Please design the outer cover at the rear of a zoom lens, 30,000 a year. It shows, and hands hold it. Heights z run forward from the camera's mounting face; radii are from the optical axis.

- Rear: a trim ring with a seat at z 2.9, a centring bore of 26.35 mm radius and a front edge at z 3.5, radius 27.4.
- Clamping: four M2 screws at radius 23.3, at 45, 135, 225 and 315 degrees, pull 4.3 mm bosses back to z 3.8. A knock adds up to 133 N a screw.
- Inside: a circuit board of radius 25.4 at z 6.2 to 7, a chassis rim of radius 29.1 at z 8.5, then a fixed skirt of radius 29.5 from z 9.5 forward.
- Connectors need the space inside radius 23 within 18 degrees of 0, 90, 180 and 270 degrees.
- Front: a turning ring starts at z 19.45, outer radius 30.8.

The cover is handled and has to stay round with a thin wall, so it is turned from 6061 aluminium tube and anodised black.

A 0.9 mm inner flange fills the space between trim ring and bosses, so the existing screws hold the sleeve and no others are needed. Under each boss about 10 mm² carries the extra 133 N, or 13 MPa. A spigot of 26.3 mm radius centres it with 0.05 mm a side. Between the screws the flange is milled back to 23.2 mm radius for the connectors.

From a neck of 27.2 mm radius, a cone opens to 31.2 mm. The bore follows it to 29.6 mm, which clears the fixed skirt by 0.1 mm and leaves a 1.6 mm wall. The front edge stops at z 19.3, 0.15 mm short of the turning ring.

The model, in OpenSCAD:

```openscad
// Rear sleeve.

$fn = 96;

BODY_R = 31.2;
NECK_R = 27.2;
SLEEVE_Z = 3.5;
FOCUS_Z = 19.3;
MOUNT_SCREW_R = 23.3;
MOUNT_SCREW_ANGLES = [45, 135, 225, 315];
SPACER_HOLE = 2.4;
// the four screws clamp the sleeve's flange between trim ring and bosses
SPIGOT_Z = 2.9;
BOSS_Z = 3.8;
FLANGE_BORE = 21.2;
SKIRT_R = 29.5;
SLEEVE_OUT = [
    [26.3, SPIGOT_Z], [26.3, SLEEVE_Z + 0.1], [NECK_R, SLEEVE_Z + 0.1],
    [NECK_R, 5.3], [BODY_R, 8.4], [BODY_R, FOCUS_Z]
];
SLEEVE_IN = [
    [FLANGE_BORE, SPIGOT_Z], [FLANGE_BORE, BOSS_Z], [25.6, BOSS_Z],
    [25.6, 5.3], [SKIRT_R + 0.1, 8.4], [SKIRT_R + 0.1, FOCUS_Z]
];
// between its screws the sleeve's flange makes room for the board's connectors
SCALLOP_R = 23.2;
SCALLOP_ARC = 36;
SCALLOP_ANGLES = [for (a = MOUNT_SCREW_ANGLES) a - 45];
CUT_WIDTH = 4;
eps = 0.01;

function polar(r, angle) = [r * cos(angle), r * sin(angle)];

module arc_slot(r, angle, arc, width, steps = 32) {
    inner = r - width / 2;
    outer = r + width / 2;
    start = angle - arc / 2;
    end = angle + arc / 2;
    polygon(concat(
        [for (i = [0:steps]) polar(outer, start + arc * i / steps)],
        [for (i = [1:steps - 1]) polar(r, end) + polar(width / 2, end + 180 * i / steps)],
        [for (i = [0:steps]) polar(inner, end - arc * i / steps)],
        [for (i = [1:steps - 1]) polar(r, start) + polar(width / 2, start + 180 + 180 * i / steps)]
    ));
}

module sleeve() {
    difference() {
        rotate_extrude($fn = 192)
            polygon(concat(
                SLEEVE_OUT,
                [for (i = [len(SLEEVE_IN) - 1:-1:0]) SLEEVE_IN[i]]
            ));

        translate([0, 0, SPIGOT_Z - eps])
            linear_extrude(BOSS_Z - SPIGOT_Z + 2 * eps) {
                for (a = SCALLOP_ANGLES)
                    arc_slot(SCALLOP_R - CUT_WIDTH / 2, a, SCALLOP_ARC, CUT_WIDTH);

                for (a = MOUNT_SCREW_ANGLES)
                    translate(polar(MOUNT_SCREW_R, a))
                        circle(d = SPACER_HOLE);
            }
    }
}

sleeve();
```
